Two equal wheels mesh with the pointer's pinion in a dial gauge: one drives it, the other takes up backlash. Heights run from the wheel's underside.

- The pinion has 13 teeth, module 0.3, 25° pressure angle. Its axis is 10.8 mm away and its teeth span -0.3 to 1.7 mm.
- The shaft's seat is 2.02 mm in diameter from 0 to 2.5 mm, above a 2.6 mm collar. The wheel must run true on it without a key.
- On one of the two, a hairspring of 0.6 mm strip, 3.66 mm inside, is fixed around the wheel's axis between 1.7 and 2.3 mm.
- A plate lies 3.0 mm above the datum. The other wheel's axis is 18.8 mm away at the same height.
- Tooth force is about 0.03 N.
- Needed: 6,000 a year.

The centre distance sets the teeth: 2 x 10.8 / 0.3 - 13 = 59. The tip diameter is then 18.3 mm, and the two wheels pass each other with about 0.5 mm between them.

Brass hobs cleanly at this module and takes soft solder, which suits the hairspring. The blank is turned and reamed first, and the teeth are hobbed true to the bore.

At 0.03 N the rim needs no more than 0.8 mm, well inside the pinion's 2 mm. So thin a disc would wobble on its shaft, so a 3.6 mm hub stands on it, 2.7 mm high overall. It grips the full 2.5 mm of seat through a 2.0 mm bore, clears the plate by 0.3 mm and gives the hairspring its place. One wheel serves both shafts.

CAD program (FreeCAD, mm):

```python
"""Wheel."""

import FreeCAD as App
import Part
from FreeCAD import Vector
from math import acos, cos, degrees, pi, radians, sin, tan

MODULE, BACKLASH, PRESSURE_ANGLE = 0.3, 0.02, 25
WHEEL_TEETH = 59
SEAT_D = 2
WHEEL_T = 0.8
WHEEL_HUB_D = 3.6
WHEEL_H = 2.7


def polar(r, angle):
    return Vector(r * cos(radians(angle)), r * sin(radians(angle)), 0)


def gear(teeth):
    """The outline of an involute gear, with a tooth on +x."""
    pitch = MODULE * teeth / 2
    base, root, tip = pitch * cos(radians(PRESSURE_ANGLE)), pitch - 1.25 * MODULE, pitch + MODULE

    def involute(r):
        angle = acos(min(base / r, 1))
        return degrees(tan(angle) - angle)

    start, step = max(base, root), 360 / teeth
    half = degrees((pi * MODULE / 2 - BACKLASH) / 2 / pitch) + involute(pitch)
    flank = [(r, half - involute(r)) for r in (start, (start + tip) / 2, tip)]
    foot = flank[0][1]
    edges = []
    for at in (k * step for k in range(teeth)):
        rising = [polar(r, at - a) for r, a in flank]
        falling = [polar(r, at + a) for r, a in reversed(flank)]
        if root < start:
            edges.append(Part.makeLine(polar(root, at - foot), rising[0]))
        edges.append(Part.Arc(*rising).toShape())
        edges.append(Part.makeLine(rising[-1], falling[0]))
        edges.append(Part.Arc(*falling).toShape())
        if root < start:
            edges.append(Part.makeLine(falling[-1], polar(root, at + foot)))
        edges.append(Part.makeLine(polar(root, at + foot), polar(root, at + step - foot)))
    return Part.Face(Part.Wire(edges))


wheel = gear(WHEEL_TEETH).extrude(Vector(0, 0, WHEEL_T))
wheel = wheel.fuse(Part.makeCylinder(WHEEL_HUB_D / 2, WHEEL_H))
wheel = wheel.cut(Part.makeCylinder(SEAT_D / 2, WHEEL_H))

result = wheel.removeSplitter()
Part.show(result)
```
